Four of these form the two crossed tilt axes of a deburring tool: 1,600 a year.

- The pin is fitted from outside through a wall that is at least 7.2 mm thick on the pin's axis, and must end within that thickness. Measure from the wall's inner face, the thrust face.
- In the wall: a 5 mm H7 pilot, 1.55 mm deep, then a seat with a 118° drill cone, which reaches its full 6.5 mm at 2 mm, and an M7×0.5 thread.
- Inside: a PTFE-lined bush, 5 mm bore, reaching 5 mm past the thrust face, in a part that tilts ±5.5°. Free depth is 5.3 mm.
- Worst load: 515 N across the pin, 2.2 mm inside the thrust face, when one axis is blocked and the blade is pushed sideways and back.
- It must not work loose, and must come out for a new bush. Thread lock is allowed.

Pressing a pin through the wall would make bush changes hard, so this one screws home on a shoulder. It is turned from 42CrMo4, with journal, shoulder and thread in one chucking so that they run true to each other.

The journal is 4.98 mm and reaches 4.6 mm past the thrust face, which leaves 0.7 mm free at its tip. Bending at the thrust face is 515 × 2.2 / 12.1 = 94 MPa, well within this steel. Wear matters more, so the journal is induction hardened and ground.

The shoulder is a cone that matches the seat left by the drill, and it sets the depth without a separate facing cut. Behind it come a plain 6.3 mm neck and about 3.5 mm of M7×0.5 thread, seven turns. The fine pitch is what gets that many into a thin wall.

A 3 mm hexagon socket, 2.5 mm deep, takes the key. Medium thread lock keeps the pin from working loose, and still lets the key back it out. With 11.7 mm overall, the pin reaches 7.1 mm into the 7.2 mm wall.

CAD program (build123d, mm):

```python
"""Pivot pin. Z = 0 is the journal's tip; the thrust face lies at Z = 4.6, and the socket is at the top."""

from math import radians, tan
from build123d import *

EDGE, LEAD = 0.3, 0.5  # broken edge, lead-in chamfer
TAP_ROOM = 1.6
PIN_D = 4.98
PIN_THREAD = 7
PIN_PITCH = 0.5
PIN_NOSE_D = 6.3
PIN_NOSE_L = 1.6
PIN_REACH, PIN_SEAT, PIN_L, PIN_KEY, PIN_SOCKET = 4.6, 2, 11.7, 3, 2.5  # reach and seat count from the thrust face
POINT = tan(radians(31))  # height of a 118 degree drill point for each mm of radius
PIN_SHOULDER = PIN_REACH + PIN_SEAT - (PIN_THREAD - PIN_PITCH - PIN_NOSE_D) / 2 * POINT
PIN_THREAD_Z = PIN_SHOULDER + PIN_NOSE_L
PIN_OUTSIDE = [
    (PIN_D - 2 * EDGE, 0), (PIN_D, LEAD), (PIN_D, PIN_SHOULDER - (PIN_NOSE_D - PIN_D) / 2 * POINT), (PIN_NOSE_D, PIN_SHOULDER),
    (PIN_NOSE_D, PIN_THREAD_Z), (PIN_THREAD, PIN_THREAD_Z + EDGE), (PIN_THREAD, PIN_L - EDGE), (PIN_THREAD - 2 * EDGE, PIN_L)]


def half_section(outside, inside=None):
    """Sketch to revolve about Z, between two lists of (diameter, height) that both run upward."""
    inside = inside or [(0, outside[0][1]), (0, outside[-1][1])]
    with BuildSketch(Plane.XZ) as section:
        Polygon(*[(d / 2, z) for d, z in outside + inside[::-1]], align=None)
    return section.sketch


def drilling(d, depth, sink=0, thread=0):
    """Room of a hole that enters at z = 0: a 90 degree countersink, a thread at its major diameter, the drill's point."""
    steps = ([(sink + 2, 1), (d, (d - sink) / 2)] if sink else [(d, 1)]) + [(d, -depth)]
    if thread:
        d, depth = d - thread, depth + TAP_ROOM * thread
        steps += [(d, steps[-1][1]), (d, -depth)]
    with BuildPart() as room:
        revolve(half_section(steps[::-1], [(0, -depth - d / 2 * POINT), (0, 1)]), axis=Axis.Z)
    return room.part


with BuildPart() as pin:
    revolve(half_section(PIN_OUTSIDE), axis=Axis.Z)
    with Locations((0, 0, PIN_L)):
        add(drilling(PIN_KEY + 0.1, PIN_SOCKET + LEAD), mode=Mode.SUBTRACT)
    with BuildSketch(Plane.XY.offset(PIN_L)):
        RegularPolygon(PIN_KEY / 2 + 0.02, 6, major_radius=False)
    extrude(amount=-PIN_SOCKET, mode=Mode.SUBTRACT)

result = pin.part
```
